The drive box of a motorized valve is open on top, above a turning stop arm and coupling. It needs a lid that lifts straight up while the angle scale and pointer stay in place. Heights are from the shaft's axis, lengths from the neck's drive-side face.

- The lid rests on two side plates, 20 mm thick and 160 mm over their outer faces. Their top edges are 28.5 mm high up to length 41, then 57.5 mm high up to 78. The upper corner of this step has a 1 mm chamfer.
- Each plate has M3 threads in its top edges at lengths 21 and 59, on its centreline.
- At length 78 a reducer plate rises to 59 mm. The neck rises to 36 mm.
- The scale and its carrier fill lengths 0 to 5 over a width of 100 mm and stand up past the lid.
- The pointer, at lengths 5.5 to 7, also stands through it and swings 35 mm to each side.
- Arm and coupling reach radii of 27 and 27.5 mm.
- Air at up to 40 °C; only handling loads. Make 200 a year.

A stepped lid over two side plates needs only one sheet with two right-angle bends. At 200 a year, laser cutting and bending need no die of their own. The sheet is 5052-H32, bent to an inside radius of one thickness and clear anodised.

At 1.5 mm thick, the sheet brings the upper level to 59 mm, flush with the reducer plate. The low level's underside clears the arm by 1.5 mm and the coupling by 1 mm. The lid starts 2 mm from the neck and ends 0.3 mm short of the reducer plate, so it drops in between them.

The front edge has a stepped notch, open at the front so that the lid lifts off past what stands in it. A part 101.6 mm wide reaches length 5.8 and passes the scale with 0.8 mm to spare. A part 80 mm wide reaches 8.5, which leaves the pointer 1.5 mm behind and about 5 mm at each end of its swing.

Four 3.6 mm holes take the M3 screws. They lie about 15 mm from the bends, so bending doesn't distort them.

CAD program (build123d, mm):

```python
"""Top cover."""

from build123d import *

BOX_W, BOX_H, WAIST_H = 160, 118, 60
BOX_X = 140
STEP_X = 181
PLATE_X = 218
SIDE_T = 20
SIDE_Y = (BOX_W - SIDE_T) / 2
SHEET = 1.5
BEND_R = SHEET
COVER_X, COVER_GAP = 142, 0.3
COVER_SCREWS = [(161, WAIST_H / 2), (199, BOX_H / 2)]
COVER_HOLE = 3.6
NOTCH_W, NOTCH_X, SCALE_GAP = 80, 148.5, 0.8
SCALE_W = 100
SCALE_T = 2
CARRIER_T = 3


def make_bottom_cover():
    """The lid before it is notched; without the notch it also closes the box from below.
    x runs along the shaft and is 140 at the neck's drive-side face; z = 0 is the shaft's axis."""
    low, high, end = WAIST_H / 2, BOX_H / 2, PLATE_X - COVER_GAP
    with BuildPart() as cover:
        with BuildSketch(Plane.XZ) as section:
            Polygon((COVER_X, low - SHEET), (STEP_X, low - SHEET), (STEP_X, high - SHEET), (end, high - SHEET),
                    (end, high), (STEP_X - SHEET, high), (STEP_X - SHEET, low), (COVER_X, low), align=None)
            for inside, outside in ((STEP_X - SHEET, low), (STEP_X, low - SHEET)), ((STEP_X, high - SHEET), (STEP_X - SHEET, high)):
                fillet(section.vertices().sort_by_distance(inside)[0], BEND_R)
                fillet(section.vertices().sort_by_distance(outside)[0], BEND_R + SHEET)
        extrude(amount=BOX_W / 2, both=True)
        with Locations([(x, y, z) for x, z in COVER_SCREWS for y in (-SIDE_Y, SIDE_Y)]):
            Hole(COVER_HOLE / 2)
    return cover.part


plain = make_bottom_cover()
with BuildPart() as cover:
    add(plain)
    with BuildSketch(Plane((BOX_X, 0, WAIST_H / 2))):
        Rectangle(2 * (NOTCH_X - BOX_X), NOTCH_W)  # the pointer's slot
        Rectangle(2 * (CARRIER_T + SCALE_T + SCALE_GAP), SCALE_W + 2 * SCALE_GAP)  # lifts past the scale
    extrude(amount=-SHEET, mode=Mode.SUBTRACT)

result = cover.part
```
